- Middle section of a two-pole wall breaker's case: it parts phase (left) from neutral against 4 kV impulses and carries the neutral parts. 100,000 a year.
- Datum: centre of the visible face; x right, y back, z up, mm. Pairs are (y,z).
- Case: y=2 to 44, z=±22.5 (±20.8 before y=11.5). The shell meets it at x=-0.5, the lid at x=20.2.
- It drops over 2 mm pins at (20,10) and (4.5,2) and a live tab, 3x1, at (32.7,15).
- A 3.3x3 coupling bar crosses at (17,16.2) when on, swings 22° back about (20,10) and needs an off stop.
- Rivets, 2 mm: (4.9,±17.8), (31,-19.4), (27.5,19.4).
- Terminals at y=39.3: x=4.4 below, x=16.6 above and below; 0.5 N m.
- Toroid: 14 across at (35.5,0), from x=7.9. Board: y=7.6 to 8.6.
- Neutral contacts arc at (22,-6); a shroud roofs them at x=8.05.
- Cover: snap windows at x=11.35, y=5 to 7.95. Lens: x=5.3, z=11.2, flange to y=3. Test button's collar: 11.4x7.4 at x=13.45, z=0, to y=3.4.
- Two trip leads cross at (27.8,-5.2).
- Ribs on the left hold parts that lie in the shell: arc plates, y=13.1 to 24.7, z=-19.6 to -10.6, up to x=-10.45; the phase contact at (23.7,-6), up to x=-13.45; the phase terminal, y=39.3 below, up to x=-13.9; the latch spring, on a stud that swings from (17.9,-0.6) to (22,-0.6) and ends at x=-7.8. A boss round the front pin keeps the rocker, which reaches x=-2.55, in place.

This part is an insulating wall, a tray and a locator at once, so I mould it in one piece. PA6 V0 insulates and resists flame beside the arc.

A 1.3 mm partition parts the poles. Top and bottom walls rise from it, 1.4 mm thick at the foot and 1.0 mm at the rim, because both faces have 0.5 degree draft.

It goes on blind over two pins and a tab, so their holes have 0.5 mm coned mouths. The front pin's hole ends in 0.9 mm of plastic, which keeps that pin off the neutral side. The coupling bar's window ends where the bar must stop.

The rivets run in closed tubes, which part them from live metal and carry their clamping force.

A 1.2 mm wall bends round the neutral contacts and keeps their arc off the board. Gas leaves below through four slots of 1.2 x 5.8 mm. Slides form these slots, the terminal holes, the cover's lugs and, in front, the openings for the lens and the test button.

The model, in build123d:

```python
"""Chassis. X, Y and Z here are the brief's y, z and x, from the same origin."""

from math import acos, atan2, cos, degrees, hypot, radians, sin
from build123d import *

DRAFT = 0.5
FACE_T = 2
MODULE = 11.35  # middle of each module
BUTTON_X = 13.45
COLLAR_W = 11.4
COLLAR_H = 7.4
LENS_AT = (5.3, 11.2)
LENS_BORES, LENS_SEAT = (6.2, 3), (3.1, 4.3)
LUG_X, LUG_W, LUG_Y = MODULE, 3, (5.4, 7.9)
ROCKER_W = 17.6
PIVOT = (4.5, 2)
CRANK = 9.5
CRANK_OFF = 37
SIDE, FLOOR, SEAM, DECK, RIM = 22.2, -21, -0.5, 0.8, 20.2  # x of outside, left floor, partition and lid
STEP, BACK, NOSE, HALF, WALL = 11.5, 44, 20.8, 22.5, 1.4
RIVETS = [(4.9, -17.8), (4.9, 17.8), (31, -19.4), (27.5, 19.4)]
RIVET_GRIP = 42
TUBE = 5.2
PIN_SEAT = 2.05
PIN_FOOT = -21.4
LEAD_IN = 0.5
BARRIER = (10.8, 12.1, -0.84)  # front, back and top of the left shell's rib that stops the rocker
VENTS = [13.8 + 2.4 * i for i in range(6)]
VENT_W = 1.2
NEUTRAL_VENTS = [(y, 1.5, 7.3) for y in VENTS[2:]]
ARC_WALL, ARC_ROOF = [(11.3, -0.4), (11.3, -8.2), (16.4, -13.3), (16.4, -21.5)], 1.2  # between the neutral contacts and the board
LEAD_HOLE = (27.8, -5.2)
MAIN = (20, 10)
LINK = 6.75
KNEE = (0, -7.5)
STUD = (2, -10.6)
STUD_END = -7.8
LATCH_RESET = 4
NEUTRAL_WEB = 3.25
BAR = (-4.8, -1.3, 4.6, 7.8)
ARM_T = 1.2
ARM_OFF = 0.75
STRIP_T = 1
TONGUE_Z = 11.9
TONGUE = [(42.3, -TONGUE_Z), (33.75, -TONGUE_Z), (33.75, -4.7), (40, -4.7)]
NEUTRAL_STRIP = [TONGUE[0], (23.5, -TONGUE_Z), (23.5, -4.2)]
RUNNER = [(31, -3.4), (23.7, -3.4), (23.7, -8.3), (26, -10.6), (26, -19.6)]
RUNNER_W = 7.5
CAGE_T = 1.2
CAGE_W = 7
CAGE_L = 6
CAGE_Y = 39.3
CAGE_Z = 7.1
PHASE_IN = -17.4
NEUTRAL_IN = 4.4
LOAD_X = 16.6
WIRE_HOLE, DRIVER_HOLE = (4.4, 3.1), 5
PLATE_W = 10.5
PLATE_Z = (-19.6, -10.6)
SUPPORT = [(32.4, 19.2), (39.9, 19.2), (39.9, 15), (30.7, 15)]
SUPPORT_TAB = (31.2, 34.2, 19.5)
TOROID_AT = (35.5, 0)
TOROID_X = 7.9
CUP_D = 14
BOARD_Y = 7.6
BOARD_T = 1


def polar(length, angle, start=(0, 0)):
    return start[0] + length * cos(radians(angle)), start[1] + length * sin(radians(angle))


def bearing(a, b):
    """Distance and direction from a to b."""
    return hypot(b[0] - a[0], b[1] - a[1]), degrees(atan2(b[1] - a[1], b[0] - a[0]))


def turned(point, angle, about=(0, 0)):
    far, way = bearing((0, 0), point)
    return polar(far, way + angle, about)


CRANK_PIN = polar(CRANK, CRANK_OFF, PIVOT)
SPAN, SPAN_WAY = bearing(MAIN, CRANK_PIN)
KNEE_ARM = (KNEE[0] - STUD[0], KNEE[1] - STUD[1])
KNEE_FAR, KNEE_WAY = bearing((0, 0), turned(KNEE_ARM, LATCH_RESET, STUD))  # the latch stands back from the tooth
OPEN = SPAN_WAY - KNEE_WAY + degrees(acos((SPAN**2 + KNEE_FAR**2 - LINK**2) / (2 * SPAN * KNEE_FAR)))
STUD_PIN = turned(STUD, OPEN, MAIN)
NEUTRAL_X = NEUTRAL_WEB + ARM_OFF
SUPPORT_Z = SUPPORT[-1][1]
SHROUD_X = NEUTRAL_IN + CAGE_W / 2 + 0.15


def polygon(points):
    return Face(Wire.make_polygon(points))


def rectangle(x0, x1, y0, y1, radius=0):
    face = polygon([(x0, y0), (x1, y0), (x1, y1), (x0, y1)])
    return face.fillet_2d(radius, face.vertices()) if radius else face


def drafted(face, root, tip, mode=Mode.ADD, plane=Plane.XY, angle=DRAFT):
    """Extrudes a face from the height root to the height tip, narrowing on the way."""
    solid = Solid.extrude_taper(face, (0, 0, abs(tip - root)), angle)
    add(plane * Pos(Z=root) * (solid if tip > root else solid.mirror(Plane.XY)), mode=mode)


def rib(x0, x1, y0, y1, root, tip, mode=Mode.ADD, plane=Plane.XY):
    drafted(rectangle(*sorted((x0, x1)), *sorted((y0, y1))), root, tip, mode, plane)


def post(at, d, root, tip, mode=Mode.ADD):
    drafted(Pos(*at) * Face(Wire.make_circle(d / 2)), root, tip, mode)


def block(x0, x1, y0, y1, z0, z1, mode=Mode.ADD):
    add(Pos(min(x0, x1), min(y0, y1), min(z0, z1)) * Solid.make_box(abs(x1 - x0), abs(y1 - y0), abs(z1 - z0)), mode=mode)


def rod(at, d, z0, z1, mode=Mode.ADD, plane=Plane.XY):
    add(plane * Pos(*at, min(z0, z1)) * Solid.make_cylinder(d / 2, abs(z1 - z0)), mode=mode)


def case_outline(root, tip, inset=0, mode=Mode.ADD):
    drafted(rectangle(FACE_T + inset * 0.85, STEP + 4, inset - NOSE, NOSE - inset, 0.6), root, tip, mode)
    drafted(rectangle(STEP + inset, BACK - inset, inset - HALF, HALF - inset, 0.6 if inset else 1.2), root, tip, mode)


def rivet_tubes(root, tip):
    for y, z in RIVETS:
        rib(max(y - TUBE / 2, 2.6), y + TUBE / 2, z - TUBE / 2 + (0.4 if z < 0 else 0), z + TUBE / 2 - (0.4 if z > 0 else 0), root, tip)


def rivet_holes(root, tip):
    for at in RIVETS:
        post(at, 2.45, root, tip, Mode.SUBTRACT)
        for way in (-1, 1):
            rod(at, 3.7, way * RIVET_GRIP / 2, way * SIDE, Mode.SUBTRACT)


def cover_lugs(x):
    for way in (-1, 1):
        ramp = [(LUG_Y[0] - 0.2, 20.4), (LUG_Y[1], 20.4), (LUG_Y[1], 21.45), (LUG_Y[1] - 0.6, 21.45)]
        extrude(Pos(Z=x) * polygon([(y, way * z) for y, z in ramp]), LUG_W / 2, both=True)


def wire_entry(x, way):
    """A funnel that leads into the open cage."""
    z = way * (CAGE_Z + CAGE_T + WIRE_HOLE[1] / 2)
    sections = [Plane.YZ.offset(y) * Pos(z, x) * Wire.make_rect(WIRE_HOLE[1] + flare, WIRE_HOLE[0] + flare / 2) for y, flare in ((CAGE_Y + CAGE_L / 2, 0), (BACK - 1.1, 0), (BACK + 0.1, 2))]
    return Solid.make_loft(sections, ruled=True)


def terminal_holes(x, way):
    add(wire_entry(x, way), mode=Mode.SUBTRACT)
    rod((CAGE_Y, x), DRIVER_HOLE, -way * (HALF - 2), -way * HALF, Mode.SUBTRACT, Plane.XZ)


def cage_guide(way, root, tip):
    rib(CAGE_Y - CAGE_L / 2 - 1.45, CAGE_Y - CAGE_L / 2 - 0.1, way * (TONGUE_Z + 0.55), way * (HALF - 1), root, tip)


def cage_wall(way, root, tip, end):
    """The stop of the open cage, and the stop of the wire, on which the tongue rests."""
    y0, y1, z0, z1, z2 = CAGE_Y - CAGE_L / 2 - 1.3, CAGE_Y - CAGE_L / 2 - 0.1, CAGE_Z - 1.75, CAGE_Z - 0.05, TONGUE_Z - 0.55
    drafted(polygon([(y, way * z) for y, z in ((y0, z0), (end, z0), (end, z1), (y1, z1), (y1, z2), (y0, z2))][::way]), root, tip)


def pin_mouth(at, x, way):
    add(Solid.make_cone(PIN_SEAT / 2 + LEAD_IN, PIN_SEAT / 2 - 0.1, LEAD_IN + 0.1, Plane((*at, x), z_dir=(0, 0, way))), mode=Mode.SUBTRACT)


def vents(slots):
    return [Pos(y - VENT_W / 2, -HALF - 5, x0) * Solid.make_box(VENT_W, 7, x1 - x0) for y, x0, x1 in slots]


with BuildPart() as chassis:
    case_outline(SEAM, RIM)
    case_outline(RIM, DECK, WALL - 0.2, Mode.SUBTRACT)
    rivet_tubes(DECK, RIM)
    # Phase side
    rod(PIVOT, 4.2, SEAM, -MODULE + ROCKER_W / 2 + 0.15)
    for z in (PLATE_Z[1] - 1.4, PLATE_Z[0] + 2):  # ribs that keep the arc plates in their comb
        rib(BARRIER[1] + 0.1, RUNNER[-1][0] + 1.5, z - 0.7, z + 0.7, SEAM, FLOOR + PLATE_W + 0.15)
    rib(RUNNER[1][0] - 0.4, RUNNER[1][0] + 1.2, -9, -4.5, SEAM, FLOOR + RUNNER_W + 0.1)
    for y in (CAGE_Y - 2.3, CAGE_Y + 2.3):  # ribs that take the screwdriver's torque
        rib(y - 0.7, y + 0.7, -17.5, -8, SEAM, PHASE_IN + CAGE_W / 2 + 0.15)
    rib(STUD_PIN[0] - 1, MAIN[0] + 3.5, -1.3, 0, SEAM, STUD_END + 0.15)  # keeps the latch spring on its stud
    # Neutral side
    rod(PIVOT, 4, DECK, DECK + 0.8)
    block(BOARD_Y + BOARD_T + 0.05, BOARD_Y + BOARD_T + 1.25, -9, 3, DECK, DECK + 0.9)  # ledge behind the board
    for way in (-1, 1):
        rib(BOARD_Y + BOARD_T + 0.05, STEP - 0.9, way * 17.8, way * (NOSE - 0.8), DECK, RIM)
        cage_guide(way, DECK, RIM)
        rib(BACK - 2.4, BACK - 1, way * 3.8, way * (CAGE_Z - 1.8), DECK, RIM)  # shelf under the lid's cage wall
        post(polar(CUP_D / 2 + 1.2, way * 125, TOROID_AT), 2.2, DECK, TOROID_X + 4.5)
        post(polar(6.5, way * 125, TOROID_AT), 2.2, DECK, TOROID_X - 0.05)
    for y in (CAGE_Y - CAGE_L / 2, CAGE_Y + CAGE_L / 2):  # ledges of the upper terminal
        rib(y - 0.9, y + 0.9, TONGUE_Z + 0.6, TONGUE_Z + 2.2, DECK, LOAD_X - CAGE_W / 2 - 0.15)
    cage_wall(-1, DECK, TOROID_X - 0.05, BACK - 1)
    rib(40.8, BACK - 1, 2 - CAGE_Z, -CAGE_Z + 0.05, DECK, TOROID_X + 4.5)  # keeps the shroud off the toroid
    y, z = NEUTRAL_STRIP[1]
    rib(y + 0.55, y + 1.75, z + 1.7, ARC_WALL[0][1], DECK, SHROUD_X - 0.05)
    rib(y - 1, CAGE_Y - CAGE_L / 2 - 1, z - 1.75, z - 0.55, DECK, NEUTRAL_IN + 1.2)
    block(y - 1.65, y - 0.55, z - 1.75, z + 2, DECK, NEUTRAL_IN + 1.2)
    drafted(polygon(ARC_WALL + [(y + 1.2, z + rise) for (y, z), rise in zip(ARC_WALL[::-1], (0, 0.5, 0.5, 0))]), DECK, SHROUD_X - 0.05)
    rib(ARC_WALL[0][0] + 0.5, y + 1, ARC_WALL[0][1] - ARC_ROOF, ARC_WALL[0][1], DECK, NEUTRAL_X - ARM_T)
    add(vents(NEUTRAL_VENTS), mode=Mode.SUBTRACT)
    for mouth, depth, angle in ((0.08, DECK, 0.01), (LEAD_IN, SEAM + LEAD_IN, 45)):  # slot of the support's tab
        slot = rectangle(SUPPORT_TAB[0] - mouth, SUPPORT_TAB[1] + mouth, SUPPORT_Z - STRIP_T / 2 - mouth, SUPPORT_Z + STRIP_T / 2 + mouth)
        drafted(slot, SEAM, depth, Mode.SUBTRACT, angle=angle)
    with BuildSketch(Plane.XY.offset(SEAM)):  # window of the coupling bar, whose rear end is the off stop
        front, rear = BAR[0] - 0.3, BAR[1] - 0.05
        Polygon(turned((front, BAR[2] - 0.9), 7, MAIN), turned((rear, BAR[2] - 0.4), OPEN, MAIN), turned((rear, BAR[3] + 0.4), OPEN, MAIN),
                turned((front, BAR[3] + 0.4), OPEN, MAIN), turned((front, BAR[3] + 0.4), 7, MAIN), align=None)
        with Locations(LEAD_HOLE):
            Circle(1.3)
        with Locations(MAIN):
            Circle(PIN_SEAT / 2)
    extrude(amount=DECK - SEAM, mode=Mode.SUBTRACT)
    rod(PIVOT, PIN_SEAT, -3, PIN_FOOT + 22.1, Mode.SUBTRACT)
    pin_mouth(PIVOT, -MODULE + ROCKER_W / 2 + 0.15, 1)
    pin_mouth(MAIN, SEAM, 1)
    block(0, 3.6, -COLLAR_H / 2 - 0.2, COLLAR_H / 2 + 0.2, BUTTON_X - COLLAR_W / 2 - 0.15, BUTTON_X + COLLAR_W / 2 + 0.15, Mode.SUBTRACT)
    rib(FACE_T + 0.5, LENS_SEAT[1], LENS_AT[1] - 3.7, LENS_AT[1] + 4.3, DECK, LENS_AT[0] + 4.2)  # seat behind the lens
    for d, depth in zip(LENS_BORES, LENS_SEAT):
        rod(LENS_AT[::-1], d, 0, depth, Mode.SUBTRACT, Plane.YZ)
    cover_lugs(LUG_X)
    for x, way in ((NEUTRAL_IN, -1), (LOAD_X, -1), (LOAD_X, 1)):
        terminal_holes(x, way)
    rivet_holes(RIM, SEAM)

result = chassis.part
```
